Chassis of a micro servo, in mm. Datum: under the case's middle, y lengthwise, z up.

- Top case: seam z 14, outline 10.9 by 22.1; inside 8.9 by 19.7, less screw bosses.
- Cover: 1.0 walls; seam z 6.4, stepping to 8.4 at y −2.1.
- Motor, y −6.12: 8 across, 6 over flats, nose 3.0.
- Potentiometer, y 5.2: 8 across, 3 thick, flat 3.6 toward −y, bush 3.0, shaft 1.3. Both bear upward at z 13.1.
- Gear pin 1.0, y −0.6, foot z 11.85.
- Gears start at z 14.2 on the pin (radius 4.72) and 15.2 on the shaft.
- Board: top face z 4.2, 8.3 wide, y −2.95 to 7.85, holes 1.0 at (±2.9, −1.7).
- Screws 1.0 at (±3.8, −9.4) and (±4.1, 9.95).

Side loads: 18 N on the shaft, under 10 N on the pin. We need 200,000 yearly.

Everything here depends on the distances between three axes, so one deck carries them all. I mould the piece in PA6, which gives thin walls and tabs that can flex.

The deck is 1.4 mm thick and sunk to the seam under the first gear. Its edge stands 0.5 mm into the top case and locates it. The pin is pressed 2.3 mm deep into a 0.99 mm hole. Motor and potentiometer sit in pockets 2.8 mm deep and 0.04 mm tight, and their flats stop them turning.

Two tabs, 0.6 mm thick, snap under the potentiometer. They bend about 0.33 mm over 3.15 mm, roughly 3% strain, which nylon takes. Windows through the deck let the mould form their barbs without slides.

Posts hang down to the board, two of them with 0.9 mm pegs for its holes. Four short tongues and the two rear posts locate the cover. The screws pass through full columns, so clamping does not bend the walls.

CAD program (CadQuery, mm):

```python
"""Middle case."""

from math import cos, pi, radians, tan
import cadquery as cq

WIDTH, LENGTH, DECK_Z = 10.9, 22.1, 20.1
CORNER_R = 0.9
SEAM_Z = 14.0  # upper seam: the case is widest here
DRAFT = 0.5
SEAM_BREAK = 0.1
OUTPUT_Y = 5.2
LOW_SEAM_Z, HIGH_SEAM_Z, STEP_Y, STEP_RUN = 6.4, 8.4, -2.1, 0.2
FIRST_WHEEL_TIP_R = 4.72
CENTRES, MOTOR_CENTRES = 5.8, 5.52
PIN_Y = OUTPUT_Y - CENTRES  # axis of the gear pin
MOTOR_Y = PIN_Y - MOTOR_CENTRES
GEAR1_FACE = 0.7
END_FLOAT, WHEEL_GAP = 0.05, 0.3  # three end floats lie in each stack; two neighbouring wheels can close by four at most
GEAR1_Z = 14.2
GEAR2_Z = GEAR1_Z + GEAR1_FACE + WHEEL_GAP
RUNNING, SNUG, LOCATING, LEAD_IN = 0.03, 0.02, 0.01, 0.15
TIGHT, SHAFT_TIGHT = 0.04, 0.01
PIN_D = 1.0
PIN_Z = 11.85
WALL = 1.0
END_WALL = 1.2
ROOM_R = 0.5
BED_Z, BED_UNDER_Z, SPIGOT_PLAY = 14.5, 13.1, 0.03  # the middle case's gear deck
BED_WELL_R, BED_WELL_L = FIRST_WHEEL_TIP_R + 0.1, 5.6  # the deck is sunk to the seam under the first gear
SEAT_H, SEAT_WALL, PIN_PAD_D, SHAFT_PAD_D = 2.8, 0.8, 2.4, 3.2
TAB_ANGLES, TAB_W, TAB_T, TAB_SLOT = (225, 315), 1.6, 0.6, 1.0
BARB, BARB_L, BARB_PLAY = 0.35, 1.0, 0.15
SHUT_OFF = 3  # draft where mould steel shuts on steel: the flanks of the tabs and of their windows
SEAT_RIB_W, POCKET_RIB_PITCH, POCKET_SIDE_L, SEAT_CORING_W = 0.7, 2.0, 1.5, 2.2
TONGUE_H, TONGUE_Y = 0.8, -3.55
POST_X, POST_Y, POST_W, POST_L = 3.95, 7.55, 0.8, 0.9
PEGS = [(side * 2.9, -1.7) for side in (-1, 1)]
PEG_D = 0.9
PEG_L = 1.8
PEG_POINT = 0.5
PEG_POST_W = 1.3
PEG_POST_REACH = 0.5
SCREW_HOLE_D = 1.1
SCREW_BOSS_D = 2.2
LONG_SCREWS = [(side * 3.8, -9.4) for side in (-1, 1)]
SHORT_SCREWS = [(side * 4.1, 9.95) for side in (-1, 1)]
MOTOR_D = 8.0
MOTOR_FLATS = 6.0
MOTOR_NOSE_D = 3.0
POT_D, POT_H, POT_FLAT, POT_BUSH_D, POT_BUSH_H = 8.0, 3.0, 3.6, 3.0, 0.4
POT_SHAFT_D = 1.3
BOARD_T = 0.8
BOARD_Z = 3.4


def level(z, x=0.0, y=0.0):
    return cq.Workplane("XY", origin=(x, y, z))


def lean(z):
    """What the draft takes off each side of the case at height z."""
    return abs(z - SEAM_Z) * tan(radians(DRAFT))


def rounded_prism(width, length, r, z0, z1):
    """A rounded block, true to size at z0, that narrows on the way to z1."""
    plan = cq.Sketch().rect(width, length).vertices().fillet(r)
    return level(z0).placeSketch(plan).extrude(z1 - z0, taper=DRAFT)


def flared(points, width, length, z0, z1, angle=DRAFT):
    """Blocks at these points, true to size at z0, that widen on the way up to z1."""
    grow = 2 * (z1 - z0) * tan(radians(angle))
    return level(z1).pushPoints(points).rect(width + grow, length + grow).extrude(z0 - z1, taper=angle)


def below_seam():
    """All that lies under the stepped lower seam."""
    low, high = LOW_SEAM_Z, HIGH_SEAM_Z
    points = [(-2 * LENGTH, -DECK_Z), (2 * LENGTH, -DECK_Z), (2 * LENGTH, high), (STEP_Y + STEP_RUN, high), (STEP_Y, low), (-2 * LENGTH, low)]
    return cq.Workplane("YZ").polyline(points).close().extrude(3 * WIDTH, both=True)


def middle_case_skin():
    skin = rounded_prism(WIDTH, LENGTH, CORNER_R, SEAM_Z, LOW_SEAM_Z - 1).cut(below_seam())
    return (
        skin.edges()
        .filter(lambda e: e.BoundingBox().zlen < HIGH_SEAM_Z - LOW_SEAM_Z + 0.1 and e.BoundingBox().xlen < WIDTH - CORNER_R)
        .chamfer(SEAM_BREAK)
    )


def mouth(x, y, z, d, way):
    """The lead-in of a hole of diameter d that opens at z and runs up (1) or down (-1) from there."""
    return cq.Workplane(obj=cq.Solid.makeCone(d / 2 + LEAD_IN, d / 2, LEAD_IN, cq.Vector(x, y, z), cq.Vector(0, 0, way)))


def corner_columns(screws, z0, z1, grow=0.0):
    """The columns round these screws, each run out into its corner of the case."""
    side = SCREW_BOSS_D + 2 * (WALL + grow)
    return (
        level(z0)
        .pushPoints([(x + WALL * x / abs(x), y + WALL * y / abs(y)) for x, y in screws])
        .rect(side, side)
        .extrude(z1 - z0)
        .edges("|Z")
        .fillet(SCREW_BOSS_D / 2 + grow)
    )


def flatted(z0, z1, grow=0.0, taper=0):
    """The potentiometer's body: round, with one flat on the -y side."""
    body = level(z0, y=OUTPUT_Y).circle((POT_D - TIGHT) / 2 + grow).extrude(z1 - z0, taper=taper)
    flat = level(z0, y=OUTPUT_Y).center(0, POT_D - POT_FLAT - grow).rect(2 * POT_D, 2 * POT_D).extrude(z1 - z0, taper=taper)
    return body.intersect(flat)


def motor(z0, z1, grow=0.0, taper=0):
    """The motor's body: round, with two flats."""
    body = level(z0, y=MOTOR_Y).circle((MOTOR_D + grow) / 2).extrude(z1 - z0, taper=taper)
    flats = level(z0, y=MOTOR_Y).rect(2 * MOTOR_D, MOTOR_FLATS + grow).extrude(z1 - z0, taper=taper)
    return body.intersect(flats)


def at_tabs(shape):
    """A shape drawn on +x of the potentiometer's axis, at each of its tabs."""
    return [shape.rotate((0, 0, 0), (0, 0, 1), angle).translate((0, OUTPUT_Y, 0)) for angle in TAB_ANGLES]


def pot_tab():
    """A springy tab whose barb catches under the potentiometer."""
    inner, catch = POT_D / 2 + SNUG, BED_UNDER_Z - POT_H - BARB_PLAY
    points = [(inner, BED_UNDER_Z), (inner, catch), (inner - BARB, catch), (inner - BARB, catch - LEAD_IN), (inner + SNUG, catch - BARB_L),
              (inner + TAB_T - 0.1, catch - BARB_L), (inner + TAB_T, BED_UNDER_Z)]
    flanks = level(BED_UNDER_Z).rect(2 * POT_D, TAB_W).extrude(catch - BARB_L - BED_UNDER_Z, taper=SHUT_OFF)
    return cq.Workplane("XZ").polyline(points).close().extrude(TAB_W, both=True).intersect(flanks)


def tab_window():
    """The way of the steel that forms a barb's catching face, down through the gear deck."""
    inner, drop = POT_D / 2 + SNUG, POT_H + BARB_PLAY
    window = flared([(inner, 0)], 2 * WALL, TAB_W - 2 * drop * tan(radians(SHUT_OFF)), BED_UNDER_Z - drop, BED_Z, SHUT_OFF)
    inside = cq.Workplane("YZ", origin=(inner, 0, 0)).rect(4 * LENGTH, 4 * LENGTH).extrude(-2 * WALL)
    return window.intersect(inside)


def peg_post():
    """A post that hangs beside the motor pocket: the board drops over its pointed peg, onto its foot."""
    foot = BOARD_Z + BOARD_T
    top_w = PEG_POST_W + 2 * (BED_UNDER_Z - foot) * tan(radians(DRAFT))
    post = level(BED_UNDER_Z, y=-PEG_POST_REACH / 2).slot2D(PEG_POST_REACH + top_w, top_w, 90).extrude(foot - BED_UNDER_Z, taper=DRAFT)
    peg = (
        cq.Workplane("XZ")
        .polyline([(0, foot), (PEG_D / 2, foot), (PEG_D / 2, foot - PEG_L + PEG_POINT), (PEG_D / 5, foot - PEG_L), (0, foot - PEG_L)])
        .close()
        .revolve(360, (0, 0, 0), (0, 1, 0))
    )
    return post.union(peg)


seat_z, inset = BED_UNDER_Z - SEAT_H, WALL + lean(LOW_SEAM_Z)
cross_y, seat_r = MOTOR_Y + MOTOR_FLATS / 2 + SEAT_WALL, POT_D / 2 + SEAT_WALL
room = rounded_prism(WIDTH - 2 * inset, LENGTH - 2 * inset, ROOM_R, LOW_SEAM_Z, BED_UNDER_Z)

# Walls and ribs of the motor pocket, and the columns of the long screws
pocket_l = cross_y - MOTOR_Y + POCKET_SIDE_L
column_x = abs(LONG_SCREWS[0][0]) - SCREW_BOSS_D / 2 + WIDTH / 4
rib_points = [(side * POCKET_RIB_PITCH / 2, cross_y - LENGTH / 4) for side in (-1, 1)]
column_points = [(side * column_x, MOTOR_Y - POCKET_SIDE_L - LENGTH / 4) for side in (-1, 1)]
room = (
    room.cut(flared([(0, cross_y - pocket_l / 2)], WIDTH, pocket_l, LOW_SEAM_Z, BED_UNDER_Z))
    .cut(flared(rib_points, SEAT_RIB_W, LENGTH / 2, LOW_SEAM_Z, BED_UNDER_Z))
    .cut(flared(column_points, WIDTH / 2, LENGTH / 2, LOW_SEAM_Z, BED_UNDER_Z))
)

# Potentiometer seat, cored toward the end wall, and the web that carries the gear pin
tab_slots = [
    cq.Location((0, OUTPUT_Y, 0), (0, 0, 1), angle) * cq.Location(((seat_r + SNUG) / 2, 0, 0))
    for angle in TAB_ANGLES
]
seat_plan = (
    cq.Sketch()
    .push([(0, OUTPUT_Y)])
    .regularPolygon(seat_r / cos(pi / 8), 8, 22.5)
    .push([(0, OUTPUT_Y - seat_r * tan(pi / 8) + LENGTH / 2)])
    .rect(WIDTH, LENGTH)
    .push([(side * (SEAT_RIB_W + SEAT_CORING_W) / 2, OUTPUT_Y + LENGTH / 4) for side in (-1, 1)])
    .rect(SEAT_CORING_W, LENGTH / 2, mode="s")
    .push([(0, PIN_Y)])
    .rect(PIN_PAD_D, 2 * (PIN_Y - cross_y + SEAT_WALL))
    .push(tab_slots)
    .rect(seat_r + SNUG, TAB_W + 2 * TAB_SLOT, mode="s")
    .reset()
    .clean()
)
room = room.cut(level(BED_UNDER_Z).placeSketch(seat_plan).extrude(-SEAT_H))

# Columns of the short screws, and the roots of the rear board posts
post_roots = (
    level(seat_z)
    .pushPoints([(side * (POST_X + WALL / 2), POST_Y) for side in (-1, 1)])
    .rect(POST_W + WALL, POST_L)
    .extrude(HIGH_SEAM_Z - seat_z)
)
room = room.cut(corner_columns(SHORT_SCREWS, HIGH_SEAM_Z, seat_z)).cut(post_roots)

case = middle_case_skin().cut(room)

# Gear deck: its edge is the spigot for the top case
deck = (
    level(SEAM_Z)
    .rect(WIDTH - 2 * (WALL + SPIGOT_PLAY), LENGTH - 2 * (END_WALL + SPIGOT_PLAY))
    .extrude(BED_Z - SEAM_Z)
    .cut(corner_columns(LONG_SCREWS + SHORT_SCREWS, SEAM_Z - 1, BED_Z + 1, SPIGOT_PLAY))
    .faces(">Z")
    .edges()
    .chamfer(LEAD_IN)
)
case = case.union(deck)

# Thrust pads of the two stacks; deck and taller pad are cut back for the first gear
case = (
    case.union(level(BED_Z, y=OUTPUT_Y).circle(SHAFT_PAD_D / 2).extrude(GEAR2_Z - END_FLOAT - BED_Z))
    .cut(level(SEAM_Z, y=PIN_Y).circle(BED_WELL_R).extrude(GEAR2_Z - SEAM_Z))
    .cut(level(SEAM_Z, y=PIN_Y).rect(WIDTH, BED_WELL_L).extrude(GEAR2_Z - SEAM_Z))
    .union(level(SEAM_Z, y=PIN_Y).circle(PIN_PAD_D / 2).extrude(GEAR1_Z - END_FLOAT - SEAM_Z))
)

# The board lies against four posts and is located by two pegs; the rear posts also locate the cover
rear_posts = (
    level(HIGH_SEAM_Z)
    .pushPoints([(-POST_X, POST_Y), (POST_X, POST_Y)])
    .rect(POST_W, POST_L)
    .extrude(BOARD_Z + BOARD_T - HIGH_SEAM_Z, taper=DRAFT)
)
case = case.union(rear_posts)
front_post = peg_post()
for x, y in PEGS:
    case = case.union(front_post.translate((x, y, 0)))

# Tongues that locate the cover at the motor end
end_tongues = (
    level(LOW_SEAM_Z)
    .pushPoints([(side * POCKET_RIB_PITCH / 2, -LENGTH / 2 + inset + SPIGOT_PLAY + WALL / 2) for side in (-1, 1)])
    .rect(SEAT_RIB_W, WALL)
    .extrude(-TONGUE_H)
)
side_tongues = (
    level(LOW_SEAM_Z)
    .pushPoints([(-POST_X, TONGUE_Y), (POST_X, TONGUE_Y)])
    .rect(POST_W, POST_L)
    .extrude(-TONGUE_H)
)
case = case.union(end_tongues).union(side_tongues)

# Motor pocket: tight at the top, flared below
flare = 2 * (seat_z - BOARD_Z) * tan(radians(2 * DRAFT))
case = case.cut(motor(seat_z, BED_UNDER_Z, -TIGHT)).cut(motor(BOARD_Z, seat_z, flare - TIGHT, 2 * DRAFT))

# Potentiometer seat with its clocking flat and two tabs
case = case.cut(flatted(seat_z, BED_UNDER_Z))
case = case.cut(flatted(seat_z, seat_z + 2 * LEAD_IN, 2 * LEAD_IN * tan(radians(10)), 10))
for window in at_tabs(tab_window()):
    case = case.cut(window)
for tab in at_tabs(pot_tab()):
    case = case.union(tab)

# Pilots of motor and potentiometer, shaft hole, screw holes and pin hole
bush_top = BED_UNDER_Z + POT_BUSH_H + END_FLOAT
holes = [(0, MOTOR_Y, BED_UNDER_Z, BED_Z, MOTOR_NOSE_D + LOCATING), (0, OUTPUT_Y, BED_UNDER_Z, bush_top, POT_BUSH_D + SNUG),
         (0, OUTPUT_Y, bush_top, GEAR2_Z, POT_SHAFT_D + RUNNING)]
holes += [(x, y, z, BED_Z, SCREW_HOLE_D) for screws, z in ((SHORT_SCREWS, HIGH_SEAM_Z), (LONG_SCREWS, LOW_SEAM_Z)) for x, y in screws]
for x, y, z0, z1, d in holes:
    case = case.cut(level(z0, x, y).circle(d / 2).extrude(z1 - z0)).cut(mouth(x, y, z0, d, 1))
case = case.cut(level(PIN_Z, y=PIN_Y).circle((PIN_D - SHAFT_TIGHT) / 2).extrude(GEAR1_Z - PIN_Z))
case = case.cut(mouth(0, PIN_Y, GEAR1_Z - END_FLOAT, PIN_D - SHAFT_TIGHT, -1))

result = case
```
